Please design the top of a charcoal stove. It carries the pot, lets the fire's gas out beneath it, and holds the fire chamber's liner down.

Heights count from its seat, a sheet rim 244 mm across lying on the 242 mm shell. Three M4 countersunk screws stand at radius 113 mm, one at the front and the others at 120°. Their nuts lie under a flat sheet land at −3 mm, which reaches from radius 107 to 118 mm. Inward, this sheet slopes to −13 mm at radius 68 mm, then drops to −30 mm.

The liner, 122 mm outside, ends at −17.2 mm and rises 3 mm when hot. A 115 mm grate must pass through from above. Pots measure 200 to 320 mm and press with 400 N. Below is a fire at 800 °C. The foundry parts its moulds flat. We need 50,000 a year.

One piece has to be pot stand, gas outlet and lid, next to a fire, so I cast it in iron in green sand and paint it. A ring core forms the underside, because the mould parts flat.

Six ribs rise to 12.5 mm, 7 mm above the rim, which leaves the gas a way out under a wide pot. They start at radius 73 mm and slope up to 89 mm, so round bottoms centre themselves. The dished wall is about 4 mm thick. With 400 N at the ribs it sees roughly 10 MPa.

The 120 mm throat passes the grate. Below it, a collar of 126 mm bore reaches 3.8 mm down over the liner's end, and a lip leaves 4.2 mm for growth. Outside, a skirt of 246 mm bore reaches down round the sheet rim, 1 mm clear of it.

Three bosses reach down 3 mm to the land, so the screws clamp solid metal. The pads above give the countersinks depth.

The model, in FreeCAD:

```python
"""Top."""

import math

import FreeCAD as App
import Part
from FreeCAD import Vector

TOP_R, TOP_WALL, SKIRT_R, SKIRT_H = 130, 5.5, 123, 2.5
RIM_R, RIM_STEP, THROAT_R, DISH, LIP_H = 121, 1.5, 60, 7.5, 13
COLLAR_R, COLLAR_WALL, COLLAR_H = 63, 4, 21  # the collar goes round the liner's end
RESTS, REST_W, REST_IN, REST_KNEE, REST_OUT, REST_LOW, REST_HIGH = 6, 7, 73, 89, 106, 5.5, 12.5
SCREWS, SCREW_AT, SCREW_R, SCREW_HOLE, SCREW_SINK = 3, -90, 113, 4.5, 9  # for ISO 10642 M4
PAD_R, PAD_W, PAD_L, PAD_H = 115.5, 24, 16, 5.8
BOSS_D, BOSS_H = 10.5, 3  # under each screw

Z_AXIS = Vector(0, 0, 1)


def polar_array(shape, count):
    return [shape.rotated(Vector(), Z_AXIS, SCREW_AT + i * 360 / count) for i in range(count)]


def prism(outline, half_width):
    """Extrude an outline in XZ to both sides."""
    points = [Vector(x, -half_width, z) for x, z in outline]
    face = Part.Face(Part.makePolygon([*points, points[0]]))
    return face.extrude(Vector(0, 2 * half_width, 0))


def drafted_block(length, width, height, radius, draft):
    """A block on XY with round corners, narrower towards the top."""
    inset = height * math.tan(math.radians(draft))
    x, y = length / 2 - radius, width / 2 - radius

    def trapezoid(size):
        return [(-size / 2, 0), (size / 2, 0), (size / 2 - inset, height), (inset - size / 2, height)]

    along = prism(trapezoid(length), y)
    across = prism(trapezoid(width), x).rotated(Vector(), Z_AXIS, 90)
    corner = Part.makeCone(radius, radius - inset, height, Vector(), Z_AXIS, 90)
    corners = [
        corner.rotated(Vector(), Z_AXIS, i * 90).translated(Vector(cx, cy, 0))
        for i, (cx, cy) in enumerate([(x, y), (-x, y), (-x, -y), (x, -y)])
    ]
    return along.multiFuse([across, *corners]).removeSplitter()


def pot_rest():
    slope = prism([(REST_IN, REST_LOW), (REST_KNEE, REST_HIGH), (REST_IN, REST_HIGH)], REST_W)
    underside = prism([(REST_IN, -DISH), (REST_OUT, 0), (REST_OUT, -DISH)], REST_W)
    rest = drafted_block(REST_OUT - REST_IN, REST_W, DISH + REST_HIGH, 2, 2.5)
    rest = rest.translated(Vector((REST_IN + REST_OUT) / 2, 0, -DISH))
    rest = rest.cut(slope).removeSplitter()
    edges = [e for e in rest.Edges if e.BoundBox.ZMin > 0 and abs(e.CenterOfMass.x - REST_KNEE) > 0.1]
    return rest.makeFillet(1, edges).cut(underside)


def rounded_face(points, radii):
    """A face in XZ with a radius at each corner."""
    corners = [Vector(x, 0, z) for x, z in points]
    arcs = []
    for i, (corner, radius) in enumerate(zip(corners, radii)):
        back = (corners[i - 1] - corner).normalize()
        ahead = (corners[(i + 1) % len(corners)] - corner).normalize()
        half = back.getAngle(ahead) / 2
        reach = radius / math.tan(half)
        middle = (back + ahead).normalize() * (radius / math.sin(half) - radius)
        arcs.append((corner + back * reach, corner + middle, corner + ahead * reach))

    edges = []
    for i, (start, middle, end) in enumerate(arcs):
        if radii[i] > 0:
            edges.append(Part.Arc(start, middle, end).toShape())
        edges.append(Part.LineSegment(end, arcs[(i + 1) % len(arcs)][0]).toShape())
    return Part.Face(Part.Wire(edges))


def top_casting():
    upper = [(THROAT_R, -DISH), (RIM_R - RIM_STEP, TOP_WALL - RIM_STEP), (RIM_R, TOP_WALL), (TOP_R - 0.2, TOP_WALL), (TOP_R, 0)]
    skirt = [(TOP_R - 0.3, -SKIRT_H), (SKIRT_R + 0.3, -SKIRT_H), (SKIRT_R, 0)]
    lower = [(SKIRT_R - 5, 0), (COLLAR_R + COLLAR_WALL, -DISH - 3)]
    collar = [(COLLAR_R + COLLAR_WALL - 0.2, -COLLAR_H), (COLLAR_R + 0.2, -COLLAR_H), (COLLAR_R, -LIP_H), (THROAT_R + 0.2, -LIP_H)]
    points = [*upper, *skirt, *lower, *collar]
    radii = [2, 1.5, 1.5, 2, 0, 1.5, 1.5, 0.5, 5, 2, 1.2, 1.2, 1.2, 1.2]

    top = rounded_face(points, radii).revolve(Vector(), Z_AXIS, 360)
    top = top.multiFuse(polar_array(pot_rest(), RESTS))

    # the dish is the face that all the rests stand on
    dish = next(f for f in top.Faces if len(f.Wires) == RESTS + 1)
    outer = dish.OuterWire
    top = top.makeFillet(2, [e for w in dish.Wires if not w.isSame(outer) for e in w.Edges])

    pad = drafted_block(PAD_L, PAD_W, PAD_H, 5, 5).translated(Vector(PAD_R, 0, 0))
    boss_h = BOSS_H + 1
    boss_low_r = BOSS_D / 2 - boss_h * math.tan(math.radians(10))
    boss = Part.makeCone(boss_low_r, BOSS_D / 2, boss_h, Vector(SCREW_R, 0, -BOSS_H))
    top = top.multiFuse(polar_array(pad, SCREWS)).removeSplitter()
    return top.multiFuse(polar_array(boss, SCREWS)).removeSplitter()


hole = Part.makeCylinder(SCREW_HOLE / 2, PAD_H + BOSS_H + 1, Vector(SCREW_R, 0, -BOSS_H - 1))
sink = Part.makeCone(0, SCREW_SINK / 2, SCREW_SINK / 2, Vector(SCREW_R, 0, PAD_H - SCREW_SINK / 2))

result = top_casting().cut(polar_array(hole.fuse(sink), SCREWS)).removeSplitter()
Part.show(result)
```
